- Carries the shaft of a robot's swinging arm and stands on the outside of a 3 mm sheet cheek.
- Datum: the cheek's outer face, on the shaft's axis.
- Bearings: two 20 x 32 x 7, from 2 to 9 mm and from 28.8 to 35.8 mm; sleeves part their inner rings.
- Cheek: a 36.3 mm hole for locating, four 4.5 mm screw holes on a 56 mm circle at 45 degrees, two 4.1 mm dowel holes on the same circle, level with the axis.
- A gear on the shaft meshes with a pinion carried by the same cheek, so the axis must come right without setting.
- A 3 mm plate and a cover are screwed to the outer end, on the same 56 mm circle. The turning flange begins at 40 mm.
- Load: 100 N along the axis, 490 mm below it.
- Indoors; 800 a year.

The arm load is 49 N·m. Over bearing centres 26.8 mm apart it puts 1.8 kN on each seat, so both seats belong in one stiff piece, bored in line. I turn it from 6061 bar, 68 mm across and 36 mm long without its pilot. That leaves the outer bearing 0.2 mm short of the end.

The inner bearing is pressed into a 31.98 mm seat against a lip. The rest of the bore is 32.02 mm, so the outer bearing slides in by hand and floats; the pair can't be preloaded.

A 36 mm pilot enters the cheek. It has play, so two dowels, set 7 mm deep in 3.98 mm holes of 8 mm, fix the position. They are pressed in here and slip into the cheek, and any housing goes on any cheek.

Four M4 threads, 11 mm deep, open from each end on the 56 mm circle. Even with their drill points the opposite holes stay about 8 mm apart.

The part in build123d (millimetres):

```python
"""Shoulder housing. Two dowels in its foot place it on the cheek."""

import math
from build123d import *

BEAM_T = 3
SHOULDER_BEARING = (20, 32, 7, 23.8)
HOUSING_L = 36
HOUSING_LIP = 2
HOUSING_D = 68
HOUSING_PCD = 56
SHOULDER_PILOT = 36
HOUSING_DOWELS = [(0, sy * HOUSING_PCD / 2) for sy in (-1, 1)]
DOWEL_SEAT = (3.98, 7)


def turned(*profile):
    """A body of revolution about z, from the corners (diameter, z) of its half section."""
    with BuildPart() as part:
        with BuildSketch(Plane.XZ):
            with BuildLine():
                Polyline(*((d / 2, z) for d, z in profile), close=True)
            make_face()
        revolve(axis=Axis.Z)
    return part.part.solid()


PITCH = {2.5: 0.45, 3: 0.5, 4: 0.7, 5: 0.8, 6: 1, 8: 1.25}


def tapped(at, way, d, depth):
    """A blind tapped hole along way, drilled three pitches deeper than its thread."""
    core, floor = d - PITCH[d], depth + 3 * PITCH[d]
    return Plane(origin=at, z_dir=way) * turned((0, -1), (d, -1), (d, depth), (core, depth), (core, floor), (0, floor + 0.3 * core))


def circle_of(pcd, count=4):
    return [(pcd / 2 * math.cos(a), pcd / 2 * math.sin(a)) for a in (math.radians(360 * (k + 0.5) / count) for k in range(count))]


HOUSING_SCREWS = circle_of(HOUSING_PCD)
HOUSING_THREAD = 11


def housing_bore(bearing):
    """The inner bearing is pressed into a short seat, against a lip. The outer one slides in by hand and floats, so that the pair is never preloaded."""
    tight, easy, seat = bearing[1] - 0.02, bearing[1] + 0.02, HOUSING_LIP + bearing[2]  # N7, H7
    return [(easy + 1, HOUSING_L), (easy, HOUSING_L - 0.5), (easy, seat + 1), (tight, seat), (tight, HOUSING_LIP), (tight - 3.5, HOUSING_LIP), (tight - 3.5, -BEAM_T)]


def housing_outside(pilot):
    d = HOUSING_D
    return [(pilot - 1, -BEAM_T), (pilot, 0.5 - BEAM_T), (pilot, 0), (d - 1, 0), (d, 0.5), (d, HOUSING_L - 0.5), (d - 1, HOUSING_L)]


def housing(pilot, bearing):
    with BuildPart() as part:
        add(turned(*housing_outside(pilot), *housing_bore(bearing)))
        for x, y in HOUSING_SCREWS:
            add([tapped((x, y, 0), (0, 0, 1), 4, HOUSING_THREAD), tapped((x, y, HOUSING_L), (0, 0, -1), 4, HOUSING_THREAD)], mode=Mode.SUBTRACT)
    return part.part


d, depth = DOWEL_SEAT
with BuildPart() as part:
    add(housing(SHOULDER_PILOT, SHOULDER_BEARING))
    add([Pos(x, y) * turned((0, 0), (d, 0), (d, depth + 1), (0, depth + 1 + 0.3 * d)) for x, y in HOUSING_DOWELS], mode=Mode.SUBTRACT)

result = part.part
```
